Both arms of an animated dinosaur hang on one crosswise shaft in its chest. This part carries the shaft's two bearings from the frame.

Datum: the shaft's axis at the body's middle, x forward, y to the side.

- Bearings: two pillow blocks for a 20 mm shaft, hung upside down at y = ±68. Their mounting faces are 33.3 mm above the axis. Each foot is 127 mm along x, 38 mm wide and 14 mm thick, with M10 bolts at x = ±47.5.
- Frame: a 40 mm square steel post comes down from above, centred at x = 25, y = 0. Its length can follow your part.
- There is no access for a spanner above the bearings once the body is closed in.

A child pulling on one hand gives 400 N down, 95 mm off the middle. The drive rod can then pull the shaft fore or aft with 1.9 kN. We build 30 a year.

The two feet lie in one plane below a single post, so one flat plate joins them. It is laser-cut from 10 mm mild steel and measures 130 × 180 mm, which covers the 127 mm feet and both blocks with a few millimetres to spare. The post is welded to its top.

Nobody can hold a nut up there, so the four holes are tapped M10, at 95 × 136 mm. The thread sets the thickness: 10 mm gives one bolt diameter of engagement. Strength asks for less. The pull on one hand loads the nearer block with 400 × (95 + 68) / 136 = 480 N. Over the 48 mm from the post's side that makes 23 N m, or 11 MPa in the 130 mm section. The rod's pull, 43 mm below the plate's top, adds about 82 N m. Even if only a 40 mm strip at the post carried that, it would see 123 MPa.

The corners are rounded to 14 mm.

CAD program (build123d, mm):

```python
"""Arm plate. Takes two UCP204 blocks on its underside, z = 0, which lies 33.3 mm above the shaft's axis."""

from build123d import *

PLATE_T = 10
ARM_PLATE = (130, 180)
ARM_BLOCK_Y = 68
UCP_BOLTS = 95


def corners(size, centre=(0, 0)):
    return [(centre[0] + a * size[0] / 2, centre[1] + b * size[1] / 2) for a, b in ((1, 1), (-1, 1), (-1, -1), (1, -1))]


def plate(outline, radius, thickness, *holes):
    """A plate on z = 0; each entry of holes is a diameter and its places."""
    with BuildPart() as part:
        with BuildSketch() as flat:
            Polygon(*outline, align=None)
            fillet(flat.vertices(), radius)
        extrude(amount=thickness, dir=(0, 0, 1))
        for d, places in holes:
            with Locations(*places):
                Hole(d / 2)
    return part.part


result = plate(corners(ARM_PLATE), 14, PLATE_T, (10, corners((UCP_BOLTS, 2 * ARM_BLOCK_Y))))
```
